We need 40,000 of these a year: one for each end of a servo motor's stator, between its iron and its coils. Heights start at the iron's end face.

The iron has 12 teeth, 5.6 mm wide, 30° apart, from radius 22 to 32.2. Inside radius 23.3 they widen to heads about 9 mm wide. Its slots reach radius 33.3 and its rim 36. Slot paper stands 2.5 mm out of the iron. A needle winds 0.75 mm wire on each tooth, from radius 24 to 31.9 and 3.3 mm deep over the tooth's end. Outside the slots, copper must stay 2.5 mm from iron.

At one end a ring-shaped circuit board, 70 mm across, has to rest at height 6.5 and is soldered there. The other end lies in a 70 mm bore. A rotor 43.2 mm across turns inside. The winding runs at about 120 °C on a 200 V supply.

Heat and soldering decide the material: PPS-GF40, injection-moulded and parted at the flat face that lies on the iron. One shape serves both ends.

- A cap 2.5 mm thick covers each tooth over its 5.6 mm width, level with the slot paper, so the copper keeps its distance from the iron. The sides of the heads stay bare, but the coil starts outside them, behind the slot paper. The cap's sides slope 5°, which also frees it from the mould.
- A fence from radius 22.4 to 24 keeps the turns out of the rotor's bore. At 6.1 mm it stands 0.3 mm above the coil and 0.4 mm below the board.
- A ring from radius 33.45 to 34.75 joins the caps and carries the board at 6.5 mm. It lies just outside the slots, so it leaves them open to the needle, and clears the 70 mm bore by 0.25 mm a side.

The ring is only 1.3 mm thick, so how well it fills from one edge gate has to be tested.

CAD program (build123d, mm):

```python
"""End insulator."""

import math
from build123d import *

SLOTS = 12
BORE_R = 22
TOOTH_W = 5.6
CAP_T = 2.5
INSULATOR_H, INSULATOR_RING = 6.5, (33.45, 34.75)
COIL_FROM = 24
COIL_END = 3.3
OUTWARD = (Align.MIN, Align.CENTER)


def half_section(points, blend=(), radius=1):
    """A profile to revolve, with the corners listed in blend rounded."""
    with BuildSketch() as sketch:
        Polygon(*points, align=None)
        if blend:
            fillet([v for v in sketch.vertices() if any(math.dist((v.X, v.Y), points[k]) < 1e-6 for k in blend)], radius)
    return Plane.XZ * sketch.sketch


inner, outer = INSULATOR_RING
with BuildPart() as insulator:
    revolve(half_section([(inner, 0), (outer, 0), (outer - 0.1, INSULATOR_H), (inner + 0.1, INSULATOR_H)]), Axis.Z)
    with BuildSketch():  # a cap on each tooth
        with PolarLocations(BORE_R + 1, SLOTS):
            Rectangle(inner - BORE_R - 0.5, TOOTH_W, align=OUTWARD)
    extrude(amount=CAP_T, taper=5)
    with BuildSketch():  # fences keep the turns out of the bore
        with PolarLocations(BORE_R + 0.4, SLOTS):
            Rectangle(COIL_FROM - BORE_R - 0.4, TOOTH_W, align=OUTWARD)
    extrude(amount=CAP_T + COIL_END + 0.3, taper=1)

result = insulator.part
```
